A spray cabin has a door opening in its right side. This member closes the opening below and ties two corner posts together.

- The posts are 90 mm square, with facing sides 1,620 mm apart. The sill lies in line with them, its top 1,090 mm above the floor.
- A 2 mm side panel covers the lower half of its outer face. Four M5 screws hold it, 60, 560, 1,060 and 1,560 mm from the sill's front end and 68 mm below its top.
- A 14 mm control cable in 30 mm grommets rises through it 70 mm from the front end and 55 mm in from the outer face.
- A 40 mm square upright stands on it, flush with the outer face, its centre 160 mm from the front end.
- Someone leaning in may put 1,000 N on the middle.
- Lacquer mist and solvent wipes reach it.
- 25 a year.

The sill has to be a beam, a screw rail and a cable passage at once, so I use square tube, 90 × 90 × 5 mm in S235. It matches the posts and welds to them face to face. It is sawn to 1,620 mm, drilled and tapped in a jig, and powder coated after welding.

With 1,000 N in the middle and free ends, the moment is 1,000 × 1.62 / 4 = 405 Nm. The section modulus is about 43,000 mm³, so the stress is some 9 MPa. Strength does not set the wall; the thread does. Five millimetres gives an M5 screw a full diameter of thread, so the panel needs no nuts inside a closed tube.

The four M5 holes go through the outer wall only. For the cable, a 30 mm hole goes through top and bottom walls in one line, and each takes a grommet.

CAD program (OpenSCAD, mm):

```openscad
// Right sill, about the tube's own middle: x points out of the cabin, y from the front end to the rear, z up.

$fn = 96;

LENGTH = 1800;
TUBE = 90;
TUBE_WALL = 5;
MID_Y = LENGTH / 2;
SPAN_Y = LENGTH - 2 * TUBE;
SIDE_SILL_Z = 1090;
SILL_WAY_D = 30;
SILL_WAY_X = -10;
SIDE_PANEL_YS = [-750, -250, 250, 750];  // y from the sill's middle
SIDE_PANEL_ZS = [122, 1022];  // z from the floor
ENCLOSURE_WAY = [160, 1170];  // the cable's y from the front of the posts, 90 ahead of the sill's front end; z from the floor
FACE = TUBE / 2;
eps = 0.1;

module rounded_square(w, h, r) {
    offset(r = r)
        square([w - 2 * r, h - 2 * r], center = true);
}

// Hollow section about the origin, w on x, h on z, its length along y.
module box_tube(w, h, wall, length) {
    rotate([90, 0, 0])
        linear_extrude(height = length, center = true)
            difference() {
                rounded_square(w, h, 2 * wall);
                rounded_square(w - 2 * wall, h - 2 * wall, wall);
            }
}

module side_sill() {
    difference() {
        box_tube(TUBE, TUBE, TUBE_WALL, SPAN_Y);
        for (y = SIDE_PANEL_YS)
            translate([FACE - TUBE_WALL - eps, y, SIDE_PANEL_ZS[1] - SIDE_SILL_Z + FACE])
                rotate([0, 90, 0])
                    cylinder(d = 5, h = TUBE_WALL + 2 * eps);
    }
}

difference() {
    side_sill();
    // control cable
    translate([SILL_WAY_X, ENCLOSURE_WAY[0] - MID_Y, 0])
        cylinder(d = SILL_WAY_D, h = TUBE + 2 * eps, center = true);
}
```
